This frame sits between a servo's covers, 28x13 mm, seams at Z 5.8 and Z 19 (origin: centre of the servo's underside, X toward the lead); 100,000 a year. At X -6.4 it centres a 12x10x15 mm motor by its 4 mm boss, face at Z 17.4, pinion to Z 19.15, and above it a 0.78 mm pin from Z 19.75, under a wheel at Z 20.75; at X -0.2 a 0.98 mm pin from Z 17.9 carries a 10.6 mm wheel from Z 18.4, its hub bored 4.4 mm to Z 19.5; at X 7 come a 4.5x2 mm bush, top Z 18.2, and a 9.5 mm potentiometer, 8.6 over flats, top Z 15.6. Four 1.4 mm screws pass at X ±12.4, Y ±4.9; a circuit board is held at Z 4; the lead's rubber grommet, 5.8 mm wide, is clamped under the +X end wall, where a lip would hit it, and its flanges rise to Z 6.5 on both sides of that wall; the output's lug, 4.5x1.2 mm from Z 18.8, stops ±95° from +X under 0.34 N m.

All the gear axes start here, so one moulding in PA6-GF30 forms every lower seat, and one half of the tool shapes the deck, the tower and the seats of pins and bush together.

The motor pocket is 0.1 mm larger per side at the deck, for glue, and its flats take the torque. A tower carries the rear pin over the motor pinion. Its ceiling at Z 19.35 clears the pinion and its top at Z 20.65 stays 0.1 mm under the wheel above. The roof ends 1.25 mm past the motor axis, so the middle gear, moved 0.5 mm sideways, can drop past it before its pin goes in.

The middle pin's boss is 2.8 mm across and rises inside the gear's hollow hub to Z 19.45, which gives the pin a seat 1.55 mm deep.

At stall the lug pushes with about 0.34/0.00365 = 93 N, so both stop blocks are joined to the side walls. Lips locate the covers, and ribs on the side walls keep the board down.

The part in CadQuery (millimetres):

```python
"""Middle case."""

from math import radians, sin, tan
import cadquery as cq


class Gear:
    """Involute spur teeth; thinning comes off their thickness, bottom and top are the heights of their faces in the case."""

    def __init__(self, module, teeth, shift, thinning, bottom, top, addendum=1):
        self.module = module
        self.teeth = teeth
        self.shift = shift
        self.thinning = thinning
        self.bottom = bottom
        self.top = top
        self.addendum = addendum

    @property
    def pitch_r(self):
        return self.module * self.teeth / 2

    @property
    def tip_r(self):
        return self.pitch_r + self.module * (self.addendum + self.shift)


CASE_L, CASE_W, CORNER_R = 28, 13, 0.6
WALL = 1
DRAFT = 0.5
LOW_SEAM, HIGH_SEAM, SEAM_EDGE = 5.8, 19, 0.12
PLAY = 0.05  # a side, in lips and pockets
LIP_H, LIP_T, LIP_INSET, LIP_TAPER = 0.65, 0.5, 0.55, 4
SIDE_LIP_L, END_LIP_L = 20, 5
SCREW_X, SCREW_Y = 12.4, 4.9
SCREW_HOLE = 1.6
POST_R = 1.6
SHORT_TIP = 0.95
MOTOR_PINION = Gear(0.2, 10, 0.4, 0, 18.2, 19.15, SHORT_TIP)
FIRST_WHEEL = Gear(0.2, 52, -0.4, 0.05, 18.4, 19)
SECOND_WHEEL = Gear(0.2, 50, -0.5, 0.06, 20.75, 21.35)
THIRD_WHEEL = Gear(0.2, 51, -0.5, 0.055, 21.7, 23.1)
THIRD_PINION = Gear(0.3, 14, 0.3, 0, THIRD_WHEEL.top, 25.6, SHORT_TIP)
OUTPUT_WHEEL = Gear(0.3, 34, -0.3, 0.025, 23.45, 25.55)
OUTPUT_X = 7
MIDDLE_X = OUTPUT_X - OUTPUT_WHEEL.pitch_r - THIRD_PINION.pitch_r
MOTOR_X = MIDDLE_X - FIRST_WHEEL.pitch_r - MOTOR_PINION.pitch_r  # the rear pin stands over the motor
CUP_Z = 19.5
MIDDLE_BORE, REAR_BORE, PIN_PLAY = 1, 0.8, 0.02  # the gears run greased; each pin is shut in between two blind seats of its own size
MIDDLE_PIN_D = MIDDLE_BORE - PIN_PLAY
MIDDLE_PIN_Z = 17.9
REAR_PIN_D = REAR_BORE - PIN_PLAY
REAR_PIN_Z = 19.75
END_FLOAT = 0.1
BUSH_BORE = 2.5
BUSH_D = 4.5
BUSH_L = 2
LUG_T = 1.2
STOP_ANGLE = 95
DECK_Z, DECK_TOP = 17.4, 18.2
TOWER_R, TOWER_CEILING, TOWER_NOSE = 3, 19.35, 1.25
GEAR_ROOM, GEAR_SLIDE = 0.15, 0.5  # the first gear slides under the tower's roof
PIN_BOSS_D, BUSH_BOSS_D = 2.8, 6.4
STOP_Y, STOP_HEEL, STOP_TOP = 2.8, 2.7, 21.1
BUSH_PRESS = 0.04  # it is also shut in, between its shoulder and the output's shank
POCKET_WALL = 1
GLUE_GAP = 0.2
POT_KEY_PLAY = 0.02
RIB_T, RIB_Y, RIB_XS = 0.8, 4.6, (5.6, 9.2)
MOTOR_D = 12
MOTOR_FLATS = 10
MOTOR_BOSS_D = 4
POT_D = 9.5
POT_FLATS = 8.6
POT_H = 3.4
POT_TOP = 15.6
CORE_D = 1.2
LEAD_Z = 4.6
BOARD_TOP = LEAD_Z - CORE_D / 2
CORNERS = [(sx, sy) for sx in (-1, 1) for sy in (-1, 1)]
SCREW_PLACES = [(sx * SCREW_X, sy * SCREW_Y) for sx, sy in CORNERS]
TOWER_TOP, PIN_BOSS_TOP = SECOND_WHEEL.bottom - END_FLOAT, CUP_Z - END_FLOAT / 2
WAIST_Z = (LOW_SEAM + HIGH_SEAM) / 2


def room_outline(inset=WALL):
    """The inside of the case, between its walls and screw posts."""
    return (
        cq.Sketch()
        .rect(CASE_L - 2 * inset, CASE_W - 2 * inset)
        .push([(sx * (SCREW_X + POST_R), sy * (SCREW_Y + POST_R)) for sx, sy in CORNERS])
        .rect(4 * POST_R, 4 * POST_R, mode="s")
        .reset()
        .vertices("not(<X or >X or <Y or >Y)")
        .fillet(POST_R)
        .reset()
        .vertices("<X or >X or <Y or >Y")
        .fillet(0.3)
        .reset()
    )


def lip_outline(ends, inward=0):
    """Lips along both sides and the given ends."""
    t = LIP_T + inward
    return (
        cq.Sketch()
        .push([(0, side * (CASE_W / 2 - LIP_INSET - t / 2)) for side in (-1, 1)])
        .rect(SIDE_LIP_L, t)
        .reset()
        .push([(end * (CASE_L / 2 - LIP_INSET - t / 2), 0) for end in ends])
        .rect(t, END_LIP_L)
        .reset()
    )


def drafted(outline, z0, z1, angle=DRAFT):
    """The outline, extruded from height z0 to z1; its sides lean in by the angle as they go."""
    return cq.Workplane("XY").placeSketch(outline).extrude(z1 - z0, taper=angle).translate((0, 0, z0))


def revolved(profile):
    """A turned body from its (radius, z) corners."""
    return cq.Workplane("XZ").polyline(profile).close().revolve(360, (0, 0), (0, 1))


def drafted_round(r, z0, z1, angle=DRAFT):
    """A round body of radius r at height z0, that leans in by the angle towards z1."""
    lean = abs(z1 - z0) * tan(radians(angle))
    return revolved([(0, z0), (r, z0), (r - lean, z1), (0, z1)])


def flatted_round(d, flats, z0, z1, angle):
    """A drafted round with two flats."""
    y0 = flats / 2
    y1 = y0 - abs(z1 - z0) * tan(radians(angle))
    slab = cq.Workplane("YZ").polyline([(-y0, z0), (y0, z0), (y1, z1), (-y1, z1)]).close().extrude(d, both=True)
    return drafted_round(d / 2, z0, z1, angle).intersect(slab)


def lead_in(d, z, way, size=0.15):
    """Cone for the mouth, at height z, of a hole that runs up (way 1) or down (way -1)."""
    return revolved([(0, z), (d / 2 + size, z), (d / 2 - size, z + 2 * way * size), (0, z + 2 * way * size)])


def electronics_bay():
    """What the middle case's core leaves free for potentiometer and wires."""
    inset = WALL + (HIGH_SEAM - LOW_SEAM) * tan(radians(DRAFT))
    pot_z = POT_TOP - POT_H
    bay_x = MOTOR_X + MOTOR_D / 2 + POCKET_WALL + GLUE_GAP / 2
    bay = room_outline(inset).push([(bay_x + CASE_L / 2, 0)]).rect(CASE_L, CASE_W, mode="i").reset()
    ring_x = OUTPUT_X - POT_D / 2 - POCKET_WALL
    slant = POT_D / 2 - POCKET_WALL / 2
    ring_y = CASE_W / 2 - slant
    ring = cq.Sketch().polygon([
        (0, -ring_y),
        (ring_x, -ring_y),
        (ring_x + slant, -CASE_W / 2),
        (ring_x + CASE_L, -CASE_W / 2),
        (ring_x + CASE_L, CASE_W / 2),
        (ring_x + slant, CASE_W / 2),
        (ring_x, ring_y),
        (0, ring_y),
        (0, -ring_y),
    ])
    d, flats = POT_D + GLUE_GAP, POT_FLATS + POT_KEY_PLAY
    boss = revolved([(0, POT_TOP), (BUSH_BOSS_D / 2, POT_TOP), (BUSH_BOSS_D / 2 + PLAY, DECK_Z), (0, DECK_Z)])
    return (
        drafted(bay, LOW_SEAM, DECK_Z)
        .cut(drafted(ring, pot_z, DECK_Z, -DRAFT))
        .union(flatted_round(d, flats, DECK_Z, pot_z, -DRAFT).translate((OUTPUT_X, 0, 0)))
        .union(flatted_round(d, flats, pot_z + 0.6, pot_z, -25).translate((OUTPUT_X, 0, 0)))
        .cut(boss.translate((OUTPUT_X, 0, 0)))
    )


swept_r = FIRST_WHEEL.tip_r + GEAR_ROOM
bush_z = DECK_TOP - BUSH_L

case = drafted(cq.Sketch().rect(CASE_L, CASE_W).vertices().fillet(CORNER_R).reset(), HIGH_SEAM, LOW_SEAM)
case = case.faces("|Z").edges().chamfer(SEAM_EDGE)

# Pockets for potentiometer and motor, and the gear well over the deck
motor_pocket = flatted_round(MOTOR_D + GLUE_GAP, MOTOR_FLATS + GLUE_GAP, DECK_Z, LOW_SEAM, -DRAFT)
case = (
    case.cut(electronics_bay())
    .cut(motor_pocket.translate((MOTOR_X, 0, 0)))
    .cut(drafted(room_outline(), HIGH_SEAM, DECK_TOP))
)

# Lips of both seams, and ribs that keep the board down
rib_top, rib_reach = POT_TOP - POT_H, CASE_W / 2 - WALL - PLAY
flare = (rib_top - BOARD_TOP) * tan(radians(DRAFT))
ribs = (
    cq.Sketch()
    .push([(x, side * (RIB_Y + rib_reach) / 2) for x in RIB_XS for side in (-1, 1)])
    .rect(RIB_T + 2 * flare, rib_reach - RIB_Y + 2 * flare)
    .reset()
)
case = (
    case.union(drafted(lip_outline((-1, 1), WALL - LIP_INSET - LIP_T), HIGH_SEAM, HIGH_SEAM + LIP_H, LIP_TAPER))
    .union(drafted(lip_outline((-1,)), LOW_SEAM, LOW_SEAM - LIP_H, LIP_TAPER))
    .union(drafted(ribs, rib_top, BOARD_TOP))
)

# Tower for the rear pin; under its roof, a push seat centres the motor's boss
tower = (
    drafted_round(TOWER_R, DECK_TOP, TOWER_TOP)
    .translate((MOTOR_X, 0, 0))
    .cut(drafted_round(swept_r, DECK_TOP, TOWER_TOP, -DRAFT).translate((MIDDLE_X, 0, 0)))
)
boss_seat = cq.Workplane("XY", origin=(MOTOR_X, 0, DECK_Z)).circle(MOTOR_BOSS_D / 2).extrude(TOWER_CEILING - DECK_Z)
nose_lean = (TOWER_TOP - TOWER_CEILING) * tan(radians(DRAFT))
nose = (
    cq.Workplane("XZ")
    .polyline([
        (-TOWER_R, TOWER_CEILING),
        (TOWER_NOSE, TOWER_CEILING),
        (TOWER_NOSE - nose_lean, TOWER_TOP),
        (-TOWER_R, TOWER_TOP),
    ])
    .close()
    .extrude(TOWER_R, both=True)
)
roof = drafted_round(MOTOR_BOSS_D / 2 + PLAY, TOWER_CEILING, TOWER_TOP).intersect(nose)
case = (
    case.union(tower)
    .cut(boss_seat)
    .cut(lead_in(MOTOR_BOSS_D, DECK_Z, 1).translate((MOTOR_X, 0, 0)))
    .union(roof.translate((MOTOR_X, 0, 0)))
)

# Seats of the gear pins
pin_boss = revolved([(0, DECK_TOP), (PIN_BOSS_D / 2, DECK_TOP), (PIN_BOSS_D / 2 - PLAY, PIN_BOSS_TOP), (0, PIN_BOSS_TOP)])
case = case.union(pin_boss.translate((MIDDLE_X, 0, 0)))
for x, d, floor, mouth in ((MIDDLE_X, MIDDLE_PIN_D, MIDDLE_PIN_Z, PIN_BOSS_TOP), (MOTOR_X, REAR_PIN_D, REAR_PIN_Z, TOWER_TOP)):
    case = case.cut(cq.Workplane("XY", origin=(x, 0, floor)).circle(d / 2).extrude(mouth - floor))
    case = case.cut(lead_in(d, mouth, -1, 0.1).translate((x, 0, 0)))

# Seat of the output bush
seat_r, way_r = (BUSH_D - BUSH_PRESS) / 2, BUSH_BORE / 2 + 0.15
bush_seat = revolved([
    (0, POT_TOP),
    (way_r, POT_TOP),
    (way_r, bush_z),
    (seat_r, bush_z),
    (seat_r, DECK_TOP - 0.3),
    (seat_r + 0.15, DECK_TOP),
    (0, DECK_TOP),
])
case = case.cut(bush_seat.translate((OUTPUT_X, 0, 0)))

# Two blocks that stop the output's lug, tied to walls and lips
lug_t = LUG_T - 2 * (OUTPUT_WHEEL.bottom - DECK_TOP) * tan(radians(DRAFT))


def lug_x(y):
    """Where the lug's flank stands at its stop."""
    return OUTPUT_X - lug_t / 2 / sin(radians(STOP_ANGLE)) + y / tan(radians(STOP_ANGLE))


for top, width in ((STOP_TOP, CASE_W - 2 * WALL - 2 * PLAY), (HIGH_SEAM + LIP_H, CASE_W - 2 * LIP_INSET - LIP_T)):
    gear_way = drafted_round(swept_r, DECK_TOP, top, -DRAFT).translate((MIDDLE_X + GEAR_SLIDE, 0, 0))
    for side in (-1, 1):
        block = cq.Sketch().polygon([
            (STOP_HEEL, side * STOP_Y),
            (lug_x(STOP_Y), side * STOP_Y),
            (lug_x(width / 2), side * width / 2),
            (STOP_HEEL, side * width / 2),
            (STOP_HEEL, side * STOP_Y),
        ])
        case = case.union(drafted(block, DECK_TOP, top).cut(gear_way))

# Screw holes, cored from both ends
screw_hole = revolved([
    (0, LOW_SEAM),
    (SCREW_HOLE / 2 + 0.06, LOW_SEAM),
    (SCREW_HOLE / 2, WAIST_Z),
    (SCREW_HOLE / 2 + 0.06, HIGH_SEAM),
    (0, HIGH_SEAM),
])
for x, y in SCREW_PLACES:
    case = case.cut(screw_hole.translate((x, y, 0)))

result = case
```
